A voltage stabiliser's steel cover has one cut-out for display, keys and breaker. This part fills it and frames all three. Datum: centre of the cut-out on the cover's crown; x right, y up, z toward the viewer.
- Cover: 1 mm sheet, bowed sideways to a radius of 770; cut-out 98 wide, 129 high.
- Breaker nose: 45 x 27 at y = -35.5, front at z = -3.5. Its lever pivots at x = -10.5 and swings sideways; fingers must reach it.
- Display: 71 x 37 visible at y = 32, glass at z = -1.
- Four triangular keys, 8 mm from centre to sharp corner, corners rounded to 1.4, at (-40, -0.5), (-11, 1.5), (11, -2.5) and (40, -0.5), pointing left, down, up and right. Their flanges rest at z = -1.9.
- Display board, carried by this part: front face at z = -12.5, holes at x = ±25, y = -11 and 60.5.
- No screws visible; nothing live within reach.
- Indoors, 0 to 40 °C; 1,200 a year.

Window, breaker opening, key guides and board supports all have to line up, so I put them in one moulding, of flame-retardant ABS.

It measures 106 x 137 and overlaps the cut-out by 4 mm all round. Face and skirt follow the cover's bow; a flat back would stand 1.8 mm off at the sides. The face is 2.2 thick and hollow behind.

The breaker's opening is 46 x 28, half a millimetre clear of the nose on each side. It lies in a well whose ramps widen to 97 mm at the face, which leaves over 20 mm for a fingertip beside the lever. A shallower well leads to the display.

Each key hole has 0.2 mm of play and a collar that runs back to z = -1.5. This guides the key and stops its flange.

Everything is fastened from behind. Four corner bosses centre the bezel in the cut-out and take spring clamps that press on the back of the sheet. Four longer bosses, ending at z = -12.5, carry the board.

The part in FreeCAD (millimetres):

```python
"""Bezel."""

import math
import FreeCAD as App
import Part
from FreeCAD import Vector

WIDTH = 365
CROWN = 155.5
BOW_R = 770
PLATE_PLAY = 0.5
BREAKER_Z = 70
BREAKER_W = 27
NOSE_L = 45
BEZEL_Z, BEZEL_W, BEZEL_H, BEZEL_T, BEZEL_R = 105.5, 106, 137, 3.5, 3
CUTOUT_W, CUTOUT_H = 98, 129
BEZEL_WALL, SKIRT_T, BEZEL_RIB, BEZEL_FILLET = 2.2, 1.8, 1.2, 0.6
GUIDE_Z, GLASS_Z = -1.5, -0.5  # where the keys' guides and the window's frame end
GROOVE_YS, GROOVE_R, GROOVE_DEEP = (-10, 9), 1, 0.4  # above and below the keys
DISPLAY_Y, WINDOW_W, WINDOW_H, WINDOW_Z, DISPLAY_WELL_W, DISPLAY_WELL_H = 32, 71, 37, 1.2, 88, 41
WELL_W, WELL_H, WELL_FLOOR_W, WELL_FLOOR_H, WELL_Z = 97, 33.5, 48, 29, -6
WELL_Y = BREAKER_Z - BEZEL_Z
KEYS = [(-40, -0.5, 180), (-11, 1.5, 270), (11, -2.5, 90), (40, -0.5, 0)]  # x, y, way the arrow points
KEY_R = 8
KEY_CORNER = 1.4
KEY_TOP = 3.8
KEY_PLAY = 0.2
BOSS_D, BOSS_PILOT = 6, 2.3
CLAMP_X, CLAMP_Y = [(size - BOSS_D - PLATE_PLAY) / 2 for size in (CUTOUT_W, CUTOUT_H)]  # these bosses locate it in the cut-out
CLAMP_Z = -8.5
PANEL_BOSSES = [(x, y) for x in (-25, 25) for y in (-11, 60.5)]
PANEL_BOARD_Z = -12.5


def sag(x):
    """How far the bow has fallen back from its crown at x."""
    return BOW_R - math.sqrt(BOW_R**2 - x**2)


def inside_corners(part):
    """Every edge at which two faces meet in a hollow corner: those around the back of the bowed wall."""
    r = BOW_R + BEZEL_T - BEZEL_WALL
    return [e for e in part.Edges if all(abs(math.hypot(v.X, v.Z + BOW_R) - r) < 0.01 for v in e.Vertexes)]


def rectangle(w, h, r, y=0):
    """Centres of the corner arcs of a rounded rectangle."""
    dx, dy = w / 2 - r, h / 2 - r
    return [Vector(-dx, y - dy, 0), Vector(dx, y - dy, 0), Vector(dx, y + dy, 0), Vector(-dx, y + dy, 0)]


def arrow(x, y, turn):
    """Centres of the corner arcs of a key."""
    reach = KEY_R - 2 * KEY_CORNER
    angles = [math.radians(turn + step) for step in (0, 120, 240)]
    return [Vector(x + reach * math.cos(a), y + reach * math.sin(a), 0) for a in angles]


def outline(centres, r, z):
    """Wire at height z with an arc of radius r around each centre, anticlockwise."""
    arcs = []
    for i, centre in enumerate(centres):
        before, after = centres[i - 1], centres[(i + 1) % len(centres)]
        start = (centre - before).cross(Vector(0, 0, 1)).normalize()
        end = (after - centre).cross(Vector(0, 0, 1)).normalize()
        middle = (start + end).normalize()
        arcs.append([centre + Vector(0, 0, z) + way * r for way in (start, middle, end)])
    edges = []
    for i, arc in enumerate(arcs):
        edges.append(Part.Arc(*arc).toShape())
        edges.append(Part.LineSegment(arc[2], arcs[(i + 1) % len(arcs)][0]).toShape())
    return Part.Wire(edges)


def tapered(centres, r, z, height, taper):
    """Prism on an outline, its sides leaning inwards by taper degrees."""
    top_r = r - height * math.tan(math.radians(taper))
    return Part.makeLoft([outline(centres, r, z), outline(centres, top_r, z + height)], True, True)


def bow(z):
    """All that lies behind a face which follows the cover's bow and has its crown at z of the panel."""
    x, y = WIDTH / 2, -BEZEL_H
    end = math.sqrt((BOW_R + z)**2 - x**2) - BOW_R
    left, right = Vector(-x, y, end), Vector(x, y, end)
    arc = Part.Arc(left, Vector(0, y, z), right).toShape()
    rest = Part.makePolygon([right, Vector(x, y, -CROWN / 2), Vector(-x, y, -CROWN / 2), left])
    return Part.Face(Part.Wire([arc] + rest.Edges)).extrude(Vector(0, 2 * BEZEL_H, 0))


def bezel_wells(wall=0):
    """The wells of breaker and display, grown by a wall: ramps fall from both sides of the face to a flat floor."""
    top = BEZEL_T + 0.5
    wells = []
    for y, (floor_w, floor_h), (mouth_w, mouth_h), floor, back in (
        (WELL_Y, (WELL_FLOOR_W, WELL_FLOOR_H), (WELL_W, WELL_H), WELL_Z, WELL_Z - BEZEL_WALL),
        (DISPLAY_Y, (WINDOW_W + 1, WINDOW_H + 1), (DISPLAY_WELL_W, DISPLAY_WELL_H), WINDOW_Z, GLASS_Z),
    ):
        spread = (mouth_w - floor_w) / (BEZEL_T - sag(mouth_w / 2) - floor)
        low = floor + (back - floor) * wall / BEZEL_WALL
        sections = []
        for z, height in ((low, floor_h), (top, mouth_h)):
            dx, dy = (floor_w + spread * (z - low)) / 2, (height + 1.7 * wall) / 2
            corners = [(-dx, -dy), (dx, -dy), (dx, dy), (-dx, dy), (-dx, -dy)]
            sections.append(Part.makePolygon([Vector(px, y + py, z) for px, py in corners]))
        well = Part.makeLoft(sections, True, True)
        if not wall:
            well = well.makeFillet(BEZEL_FILLET, [e for e in well.Edges if e.CenterOfMass.z < BEZEL_T])
        wells.append(well)
    return wells


CLAMP_BOSSES = [(x, y) for x in (-CLAMP_X, CLAMP_X) for y in (-CLAMP_Y, CLAMP_Y)]

back = BEZEL_T - BEZEL_WALL
keys = [arrow(x, y, turn) for x, y, turn in KEYS]

hollow_r = BEZEL_R - SKIRT_T
hollow = tapered(
    rectangle(BEZEL_W - 2 * SKIRT_T, BEZEL_H - 2 * SKIRT_T, hollow_r), hollow_r, -BEZEL_WALL, 2 * BEZEL_T, 1.5
)
hollow = hollow.common(bow(back))

# what stands on its back
behind = bezel_wells(BEZEL_WALL)
for key in keys:
    behind.append(tapered(key, KEY_CORNER + KEY_PLAY + BEZEL_RIB, GUIDE_Z, BEZEL_T - GUIDE_Z, -1))
for spots, end in ((CLAMP_BOSSES, CLAMP_Z), (PANEL_BOSSES, PANEL_BOARD_Z)):
    for x, y in spots:
        behind.append(Part.makeCone(BOSS_D / 2, BOSS_D / 2 + 0.2, BEZEL_T - end, Vector(x, y, end)))
limit = bow(back + BEZEL_WALL / 2)
behind = [solid for part in behind for solid in part.common(limit).Solids]

bezel = tapered(rectangle(BEZEL_W, BEZEL_H, BEZEL_R), BEZEL_R, -2, 2 * BEZEL_T, 1.5)
bezel = bezel.common(bow(BEZEL_T))
front = max(bezel.Faces, key=lambda face: face.CenterOfMass.z)
bezel = bezel.makeFillet(1, front.Edges)
bezel = bezel.cut(bow(0)).cut(hollow)
bezel = bezel.multiFuse(behind).removeSplitter()
bezel = bezel.makeFillet(BEZEL_FILLET, inside_corners(bezel))
for well in bezel_wells():
    bezel = bezel.cut(well)

for y in GROOVE_YS:
    groove = Part.makeTorus(BOW_R + BEZEL_T + GROOVE_R - GROOVE_DEEP, GROOVE_R)
    groove = groove.rotated(Vector(0, 0, 0), Vector(1, 0, 0), 90).translated(Vector(0, y, -BOW_R))
    bezel = bezel.cut(groove)

for w, h, y in ((NOSE_L + 1, BREAKER_W + 1, WELL_Y), (WINDOW_W, WINDOW_H, DISPLAY_Y)):
    opening = Part.Face(outline(rectangle(w, h, BEZEL_FILLET, y), BEZEL_FILLET, 2 * WELL_Z))
    bezel = bezel.cut(opening.extrude(Vector(0, 0, -4 * WELL_Z)))

for key in keys:
    bezel = bezel.cut(tapered(key, KEY_CORNER + KEY_PLAY, GUIDE_Z, KEY_TOP - GUIDE_Z, 1))

for spots, end in ((CLAMP_BOSSES, CLAMP_Z), (PANEL_BOSSES, PANEL_BOARD_Z)):  # pilots, cored down to the wall
    for x, y in spots:
        pilot = Part.makeCone(BOSS_PILOT / 2 + 0.05, BOSS_PILOT / 2 - 0.1, back - sag(x) - end, Vector(x, y, end))
        bezel = bezel.cut(pilot)

result = bezel
Part.show(result)
```
